A hydraulic slide pulls two links, one on each side, and each link needs a pin to swing on. From the slide's centre plane, the aluminium cross piece ends at 23.75 mm with a blind hole 12 mm across and 14 mm deep; the link lies from 25 to 31 mm, with a flanged plain bush of 12 mm bore whose flange faces the cross piece, and another arm sweeps past at 38 mm. The link pulls with up to 770 N and swings about 11°, outdoors and wet. The link must come off for service while the pin stays in place. Yearly need: 24.

One end must stay fixed in aluminium and the other must be a smooth, rustproof journal. Stainless 303 turns well and does both in one chucking.

The inner 12 mm is 12.045 mm in diameter and is pressed into the cross piece. Beyond the face the pin drops to 11.96 mm to run in the bush. A 4 mm bore right through lets the air out of the blind hole during pressing.

The load acts 4.25 mm outside the face: 770 × 4.25 = 3.3 N·m, or about 20 MPa in the hollow section. The diameter is therefore set by the bush, not by strength.

A circlip groove starts at 31.25 mm, which leaves 0.25 mm beside the link and lets it come off. The pin ends at 33.65 mm, clear of the passing arm.

The part in build123d (millimetres):

```python
"""Cross pin."""

from build123d import *

RUN, PRESS, EDGE = 0.04, 0.045, 0.5  # off a running shaft, onto a pressed one, chamfer
PLAY = 0.25
CLIP_PLAY = 0.1
BIG_PIN = 12
PIN_TIP = 1.3
PIN_BORE = 4
BUSH_FLANGE = 1
CIRCLIP = {10: (9.6, 1, 1.8), 12: (11.5, 1, 2.1), 32: (30.3, 1.5, 3.6)}  # DIN 471: groove, thickness, width
LINK_T = 6
SHORT_IN = 25
CROSS_PIN_DEPTH = 12
SHORT_OUT = SHORT_IN + LINK_T
SLIDER_HALF = SHORT_IN - BUSH_FLANGE - PLAY


def corner(sketch, x, y):
    return sketch.vertices().sort_by_distance((x, y, 0))[0]


def section(*corners):
    """Half section of a turned piece, as (diameter, z); a third number chamfers that corner."""
    with BuildSketch() as shape:
        with BuildLine():
            Polyline(*[(c[0] / 2, c[1]) for c in corners], close=True)
        make_face()
        for d, z, size in (c for c in corners if len(c) > 2):
            chamfer(corner(shape, d / 2, z), size)
    return Plane.XZ * shape.sketch


def clip_end(size, face, bore=0):
    """The end of a pin beyond a face, with its DIN 471 groove."""
    groove, thick, _ = CIRCLIP[size]
    d, outer = size - RUN, face + thick + CLIP_PLAY
    return [(d, face), (groove, face), (groove, outer), (d, outer), (d, outer + PIN_TIP, EDGE), (bore, outer + PIN_TIP)]


foot = SLIDER_HALF - CROSS_PIN_DEPTH
with BuildPart() as pin:
    revolve(section((PIN_BORE, foot), (BIG_PIN + PRESS, foot, EDGE), (BIG_PIN + PRESS, SLIDER_HALF - EDGE), (BIG_PIN - RUN, SLIDER_HALF),
                    *clip_end(BIG_PIN, SHORT_OUT + PLAY, PIN_BORE)), Axis.Z)

result = pin.part
```
